Behind the camera's mount in a gimbal sits a circuit board with the motion sensor and the camera's 12 V, 3 A converter. This box holds it. Datum: the underside of the mount's shelf is z = 0, with z up; x = 0 is the middle, and y runs forward from the tilt axis.

- Shelf: 30 mm wide, 4 mm thick, reaching back to y = -51. Two M3 screws come down through it at x = ±10, y = -45.
- Board: 70 × 40 × 1.6 mm, centred at y = -72, parts facing down. M2 screws at x = ±31 and 16 mm before and behind its middle.
- Two cables pass the right side at y = -79 and -65, z = -9, in grommets for 6 mm holes in a 1.5 mm wall.
- Two sockets face the rear at x = ±6, z = -9, behind a rubber cover for a 25 × 11 mm opening.
- Nothing may lie further than 181 mm from the line y = 0, z = 143, where a beam passes. This line is the tilt axis when the mount is slid 58 mm down, to its lowest.
- The board must stay accessible. Dusty outdoor use; 1,000 a year.

The motion sensor must move exactly as the camera does, and the converter loses about 4 W at 90% efficiency. A stiff metal box serves both, so I mill it from 6061 instead of moulding it.

It is 90 × 58 × 18 mm with 1.5 mm walls, and open below. There the board can be reached once a cover is off, while the shelf stays screwed on above. Four corner posts have M2.5 threads for that cover.

The height was to come from the beam, but the box as drawn misses that limit. With a 1 mm cover, the rear lower edge lies √(96² + 162²) = 188 mm from the given line, 7 mm too far, and strikes the beam when the lowered mount tilts. A shallower box doesn't cure this while the sockets face the rear. Their opening alone reaches down to z = -14.5, and in a wall behind the board, at y = -93.5, that is √(93.5² + 157.5²) = 183 mm from the line.

So one need has to give way, and I put the choice to the lead engineer before I release the box. Either a stop on the mount ends its downward slide at 48 mm instead of 58, which costs 10 mm of travel and leaves the box as it is. The line then lies at z = 133 and the edge √(96² + 152²) = 180 mm from it, just inside the limit. Or the sockets move to the left side and the rear lower edge is cut off, 16 mm forward and 9 mm up, which also changes the cover and the rear posts. I recommend the stop.

The board stands on four 5 mm bosses at z = -5, which leaves 11.4 mm below it for parts and plugs. The roof is too thin for the shelf's screws, so a block behind the front wall thickens it to 6 mm there. Shallow grooves mark the rear and left sides.

CAD program (FreeCAD, mm):

```python
"""Stage box."""

import FreeCAD as App
import Part
from FreeCAD import Vector
import math

PITCH = {2: 0.4, 2.5: 0.45, 3: 0.5, 4: 0.7}
SHELF_SCREWS = [(-10, -45), (10, -45)]
BOX_HALF = 45
BOX_Y = (-96, -38)
BOX_H = 18
BOX_WALL = 1.5
LID_SCREWS = [(x, y) for x in (-41, 41) for y in (-92, -42)]
STAGE_BOARD_Y = -72
STAGE_BOARD_Z = 5
STAGE_BOARD_SCREWS = [(-31, -16), (31, -16), (-31, 16), (31, 16)]
BOX_PORTS = (-79, -65)
BOX_PORT_Z = -9
BOX_OUTLET = (25, 11)
X, Z = Vector(1, 0, 0), Vector(0, 0, 1)


def outline(corners, z=0):
    """A closed face through corners (u, v) or (u, v, radius)."""
    turns = []
    for before, corner, after in zip(corners[-1:] + corners[:-1], corners, corners[1:] + corners[:1]):
        at, radius = Vector(corner[0], corner[1], z), corner[2] if len(corner) > 2 else 0
        if radius:
            back, on = ((Vector(p[0], p[1], z) - at).normalize() for p in (before, after))
            half = back.getAngle(on) / 2
            leg = radius / math.tan(half)
            middle = (back + on).normalize() * (radius / math.sin(half) - radius)
            turns.append((at + back * leg, at + middle, at + on * leg))
        else:
            turns.append((at,))
    edges = []
    for turn, following in zip(turns, turns[1:] + turns[:1]):
        if len(turn) == 3:
            edges.append(Part.Arc(*turn).toShape())
        if (following[0] - turn[-1]).Length > 1e-6:
            edges.append(Part.LineSegment(turn[-1], following[0]).toShape())
    return Part.Face(Part.Wire(edges))


def oblong(u0, u1, v0, v1, radius=0):
    return [(u0, v0, radius), (u1, v0, radius), (u1, v1, radius), (u0, v1, radius)]


def both(half):
    """An outline from its half on the +u side."""
    return half + [(-u, *rest) for u, *rest in reversed(half)]


def prism(corners, start, end):
    return outline(corners, start).extrude(Vector(0, 0, end - start))


def holes(mouths, way, d, depth):
    """Cutters for holes from their mouths along way."""
    return [Part.makeCylinder(d / 2, depth, Vector(*at), way) for at in mouths]


def tapped(mouths, way, d, depth):
    """Blind threads; the tap drill goes two pitches further."""
    return holes(mouths, way, d, depth) + holes(mouths, way, round(d - PITCH[d], 2), depth + 2 * PITCH[d])


def on(places, z):
    return [(x, y, z) for x, y in places]


def make_stage_box():
    """z = 0 is its top; it is open below."""
    (rear, front), w, boss = BOX_Y, BOX_WALL, 7.5
    x, y0, y1 = BOX_HALF - w, rear + w, front - w
    box = prism(oblong(-BOX_HALF, BOX_HALF, rear, front, 1.5), -BOX_H, 0)
    box = box.cut(prism(both([(BOX_HALF - boss, y0, 3.2), (BOX_HALF - boss, rear + boss, 2), (x, rear + boss, 3.2), (x, front - boss, 3.2), (BOX_HALF - boss, front - boss, 2), (BOX_HALF - boss, y1, 3.2)]), -BOX_H, -w))
    shelf_block = prism(both([(15, front - 11, 3), (15, y1, 2.2), (19, y1), (19, front)]), -6, -w)
    feet = [(u, STAGE_BOARD_Y + v) for u, v in STAGE_BOARD_SCREWS]
    posts = [Part.makeCylinder(2.5, STAGE_BOARD_Z - w, Vector(u, v, -STAGE_BOARD_Z)) for u, v in feet]
    box = box.multiFuse([shelf_block] + posts).removeSplitter()

    cuts = holes(on(feet, -STAGE_BOARD_Z), Z, 2, STAGE_BOARD_Z)
    cuts += holes(on(SHELF_SCREWS, 0), -Z, 3, 6)
    cuts += tapped(on(LID_SCREWS, -BOX_H), Z, 2.5, 6)
    cuts += holes([(BOX_HALF, y, BOX_PORT_Z) for y in BOX_PORTS], -X, 6, w)  # harness in, camera power out
    length, height = BOX_OUTLET
    outlet = Part.makeBox(length, w, height, Vector(-length / 2, rear, BOX_PORT_Z - height / 2))
    cuts.append(outlet.makeFillet(1.7, [e for e in outlet.Edges if e.Length < w + 0.1]))
    for u in (-15, 15):  # seams
        cuts.append(Part.makeBox(1.6, 0.4, BOX_H + 2, Vector(u - 0.8, rear, -BOX_H - 1)))
    for v in (front - 28, front - 14):
        cuts.append(Part.makeBox(0.4, 1.6, BOX_H + 2, Vector(-BOX_HALF, v - 0.8, -BOX_H - 1)))
    for cutter in cuts:
        box = box.cut(cutter)
    return box.removeSplitter()


result = make_stage_box()
Part.show(result)
```
